A battery shelf lies across two 12 mm aluminium rails on a drone, and four of these pieces fix it to them; 120 are needed a year. Measured from the point on the shelf's underside directly above the rail, the rail's axis runs along y, 8 mm below, and the shelf, 2 mm thick, has 3.4 mm holes at x ±11. Each piece carries up to 18 N downward, must hold at any place along the undrilled rail, and must let go again with hand tools.

Because the rail may not be drilled and the position has to stay adjustable, the saddle is a slit clamp. A 12.3 mm bore slides along the rail, and a 2 mm slit below it closes when an M3 screw draws two 4 mm lugs together. The lugs hang underneath, where a key reaches the screw from the side.

PA12 suits the band, which is 1.85 mm thick at its thinnest and has to flex. It is powder printed with the bore upright, so that the band bends along the layers and not across them.

The body is 31 mm wide and 10 mm long. Two 4 mm holes, 8 mm deep, take M3 inserts for the shelf's screws; 2.8 mm of nylon remains between each hole and the bore. The lower corners are cut away by 6.5 mm, where they carry nothing.

CAD program (FreeCAD, mm):

```python
"""Saddle. A slit collar that holds the shelf on a side rail. The origin is on the shelf's underside."""

import FreeCAD as App
import Part
from FreeCAD import Vector

BOND = 0.3  # play on diameter in a printed socket: more than the printer's 0.25
M3_CLEAR = 3.4
SLIT, LUG_W, LUG = 2, 10, 8  # slit clamps: gap, width over both lugs, size of a lug
RAIL_D = 12
SADDLE_PITCH = 22
SADDLE_L = 10
SADDLE_H = 16
SIDES = (1, -1)

SADDLE_LUG = Vector(0, 0, -SADDLE_H - LUG / 2)


def through(part, point, way, d):
    """A hole right through the part, along that way."""
    return part.cut(Part.makeCylinder(d / 2, 400, point - way * 200, way))


x, c = (SADDLE_PITCH + 9) / 2, 6.5
outline = [(-x, 0), (x, 0), (x, c - SADDLE_H), (x - c, -SADDLE_H),
           (c - x, -SADDLE_H), (-x, c - SADDLE_H), (-x, 0)]
profile = Part.makePolygon([Vector(px, -SADDLE_L / 2, pz) for px, pz in outline])
saddle = Part.Face(profile).extrude(Vector(0, SADDLE_L, 0))

lugs = Part.makeBox(LUG_W, LUG + 2, LUG, Vector(-LUG_W / 2, -(LUG + 2) / 2, -SADDLE_H - LUG))
saddle = saddle.fuse(lugs).removeSplitter()
saddle = through(saddle, SADDLE_LUG, Vector(1, 0, 0), M3_CLEAR)

bore = RAIL_D + BOND
lead = 0.3
saddle = through(saddle, Vector(0, 0, -SADDLE_H / 2), Vector(0, 1, 0), bore)
for s in SIDES:
    start = Vector(0, s * (SADDLE_L / 2 - lead), -SADDLE_H / 2)
    saddle = saddle.cut(Part.makeCone(bore / 2, bore / 2 + lead, lead, start, Vector(0, s, 0)))

saddle = saddle.cut(
    Part.makeBox(SLIT, SADDLE_L, SADDLE_H, Vector(-SLIT / 2, -SADDLE_L / 2, -SADDLE_H * 3 / 2))
)
for s in SIDES:
    saddle = saddle.cut(Part.makeCylinder(4 / 2, 8, Vector(s * SADDLE_PITCH / 2, 0, -8)))

result = saddle.removeSplitter()
Part.show(result)
```
